The rear of a soft-serve freezing cylinder, 102 mm outside and 96 bore, must be closed round a turning 25 mm shaft. Take the cylinder's rear face as zero. A rubber bell on the shaft has a lip 33 to 44 mm across that ends at 11.5 mm when free, and it seals with 1.5 mm of squeeze on a flat face. Two scraper blades sweep the 96 bore and reach 6 mm past zero. A gearmotor's flange comes at 40 mm and centres on a 60 mm spigot up to 15 deep; its turning output begins at 56. A stand with a 102.3 mm hole is welded round the closure from 37 to 40 mm. The mix is under 0.5 bar. Any that passes the lip must run out by a tube, 10 outside and 8 bore, straight down at 22 mm, and never reach the gearbox. Wetted corners must be washable. 150 a year.

Seal, shaft and gearmotor must share one axis, so I turn the whole end from a single stainless bar; a welded stack of discs would need machining afterwards anyway. It starts as a cup that matches the cylinder's 102 and 96, so the seam is a butt that can be welded through and polished.

The sealing face lies 10 mm inside the cup, away from that seam, and squeezes the lip by 1.5. A 3 mm bevel fills the corner for washing; it starts at 7 mm, 1 mm behind the blades. The wall is 6 mm thick, and its 27 mm hole leaves 1 mm round the shaft.

Behind it a chamber of 40 mm bore is open to the rear. What leaks past the lip drops there and leaves through an 8 mm hole, counterbored 5 deep to seat the tube. The bore is level, and with no dam behind that hole, what drips off the shaft there could run back into the gearbox. So the last 3 mm of the bore are narrowed to 34 mm, which leaves a lip 3 mm high and 4.5 mm round the shaft; the chamber is bored out through that mouth. The hole must still be kept clear, or the chamber fills over the lip. The 60 mm hub is 14 long: it centres the gearmotor and ends 2 mm before the output.

The part in FreeCAD (millimetres):

```python
"""Cylinder end. z runs back from the cylinder's rear face, and y is up."""

import FreeCAD as App
import Part
from FreeCAD import Vector

CYLINDER_D = 102
CYLINDER_BORE = 96
END_CUP, END_WALL, END_FLANGE, END_HUB = 10, 6, 40, (60, 14)
LEAK_D = 40
LEAK_LIP = (34, 3)  # bore and length of the lip that keeps the leak out of the gearbox
WEEP_AT = 22
WEEP_D = 10
WEEP_BORE = 8
BEATER_D = 25


def half_section(*corners):
    """Half of a round piece, from corners (diameter, z)."""
    points = [Vector(d / 2, 0, z) for d, z in corners]
    return Part.Face(Part.makePolygon(points + points[:1]))


END_L = END_FLANGE + END_HUB[1]
CYLINDER_END = [(CYLINDER_BORE, 0), (CYLINDER_D, 0), (CYLINDER_D, END_FLANGE), (END_HUB[0], END_FLANGE), (END_HUB[0], END_L - 0.5), (END_HUB[0] - 1, END_L),
                (LEAK_LIP[0], END_L), (LEAK_LIP[0], END_L - LEAK_LIP[1]), (LEAK_D, END_L - LEAK_LIP[1]),
                (LEAK_D, END_CUP + END_WALL), (BEATER_D + 2, END_CUP + END_WALL), (BEATER_D + 2, END_CUP + 1), (BEATER_D + 4, END_CUP), (CYLINDER_BORE - 6, END_CUP), (CYLINDER_BORE, END_CUP - 3)]
# both weep tools start 1 mm outside the cylinder
WEEP, WEEP_SEAT = Vector(0, -CYLINDER_D / 2 - 1, WEEP_AT), 5
WEEP_DEPTH = (CYLINDER_D - LEAK_D) / 2 + 1

piece = half_section(*CYLINDER_END).revolve(Vector(0, 0, 0), Vector(0, 0, 1), 360)
piece = piece.cut(Part.makeCylinder((WEEP_D + 0.2) / 2, WEEP_SEAT + 1, WEEP, Vector(0, 1, 0)))
piece = piece.cut(Part.makeCylinder(WEEP_BORE / 2, WEEP_DEPTH + 1, WEEP, Vector(0, 1, 0)))

result = piece
Part.show(result)
```
